Three joints of a robot arm are driven by the same worm gear. Design its worm; 60 are needed a year.

Positions run along the worm's axis from the middle of the mesh.

- **Wheel:** bronze, 27 teeth, module 4, 20° pressure angle, for a right-hand single-start worm. Its axis lies 72 mm away. At the pitch line its teeth reach 21 mm each way.
- **Bearings:** two angular contact bearings, 20 mm bore, each between 53 and 67 mm from the middle.
- **Motor:** a socket for a 14 mm hexagon, from 69.5 to 90 mm on one side.
- **Housing bore:** 45 mm; the worm goes in from one end.
- **Load:** 800 N m at the wheel at peak, which is 14.8 kN along the worm and about 54 N m in it. It turns at up to 54 rpm, in grease.

Sliding under 14.8 kN calls for a hard, smooth thread against the bronze. I turn the worm from 16MnCr5, chase the thread, case-harden it and grind it. The core stays tough.

The centre distance leaves 72 − 54 = 18 mm for the pitch radius, so the pitch diameter is 36 mm and the tip 44 mm, just inside the 45 mm bore. The thread is 56 mm long with chamfered ends, and covers the 42 mm of mesh at the pitch line.

Necks of 26 mm lie just below the thread's root. Their steps down to the 20 mm journals take the thrust. The bearing ring's 1 mm corner leaves the face from 22 to 26 mm to bear: 14,800 N on 151 mm² is 98 MPa.

One journal runs on into a hexagon, 18 mm long and 0.05 mm under size so that it slides into the socket. At 54 N m it sees about 100 MPa in torsion.

CAD program (FreeCAD, mm):

```python
"""Joint worm."""

import FreeCAD as App
import Part
from FreeCAD import Vector
from math import cos, pi, radians, sin, tan

BEARINGS = {"7204": (20, 47, 14)}  # bore, outside, width
PLAY = 0.05  # comes off a shaft or spigot that slides into its bore
FIT = 0.01  # goes on a journal that turns in its bearing: near the top of k5, which at 20 mm is +0.002 to +0.011
LEAD_IN = 0.5
module, worm_d, thread, neck, stub = 4, 36, 28, 26, 14
half = 72
worm_bearing = "7204"


def hexagon_flats(shaft, flats, start, end):
    """Mills six flats on a shaft."""
    corner = flats / 2 / cos(radians(30))
    points = [Vector(corner * cos(radians(a)), corner * sin(radians(a)), start) for a in range(0, 360, 60)]
    hexagon = Part.Face(Part.makePolygon(points + [points[0]])).extrude(Vector(0, 0, end - start))
    waste = Part.makeCylinder(flats, end - start, Vector(0, 0, start)).cut(hexagon)
    return shaft.cut(waste)


def turn(profile):
    """Revolves corners (diameter, z) about z; a corner's third number is its chamfer."""
    points = []
    for i, (d, z, *size) in enumerate(profile):
        corner = Vector(d / 2, 0, z)
        if size:
            for beside in (profile[i - 1], profile[(i + 1) % len(profile)]):
                along = Vector(beside[0] / 2, 0, beside[1]) - corner
                along.normalize()
                points.append(corner + along * size[0])
        else:
            points.append(corner)
    face = Part.Face(Part.makePolygon(points + [points[0]]))
    return face.revolve(Vector(0, 0, 0), Vector(0, 0, 1), 360)


def worm_seat():
    """Where the worm's bearings begin and end, from its middle."""
    end = half - 5
    return end - BEARINGS[worm_bearing][2], end


def worm_blank():
    journal, (start, end), tip = BEARINGS[worm_bearing][0] + FIT, worm_seat(), worm_d + 2 * module
    blank = turn([(0, -end), (journal, -end, LEAD_IN), (journal, -start), (neck, -start), (neck, -thread),
                  (tip, -thread, module), (tip, thread, module), (neck, thread), (neck, start),
                  (journal, start), (journal, half + stub, LEAD_IN), (0, half + stub)])
    return hexagon_flats(blank, stub - PLAY, end + 1, half + stub)


lead, pitch_r = pi * module, worm_d / 2
half_gap = lambda r: lead / 4 + (r - pitch_r) * tan(radians(20))
root, out = pitch_r - 1.2 * module, pitch_r + 1.2 * module
turns = int(thread / lead) + 2

helix = Part.makeLongHelix(lead, 2 * turns * lead, pitch_r, 0)
section = Part.makePolygon([Vector(root, 0, -half_gap(root)), Vector(out, 0, -half_gap(out)),
                            Vector(out, 0, half_gap(out)), Vector(root, 0, half_gap(root)),
                            Vector(root, 0, -half_gap(root))])
groove = Part.Wire(helix.Edges).makePipeShell([section], True, True)
groove.Placement = App.Placement(Vector(0, 0, (0.25 - turns) * lead), App.Rotation(Vector(0, 0, 1), 90))

screw = worm_blank().cut(groove)

result = screw
Part.show(result)
```
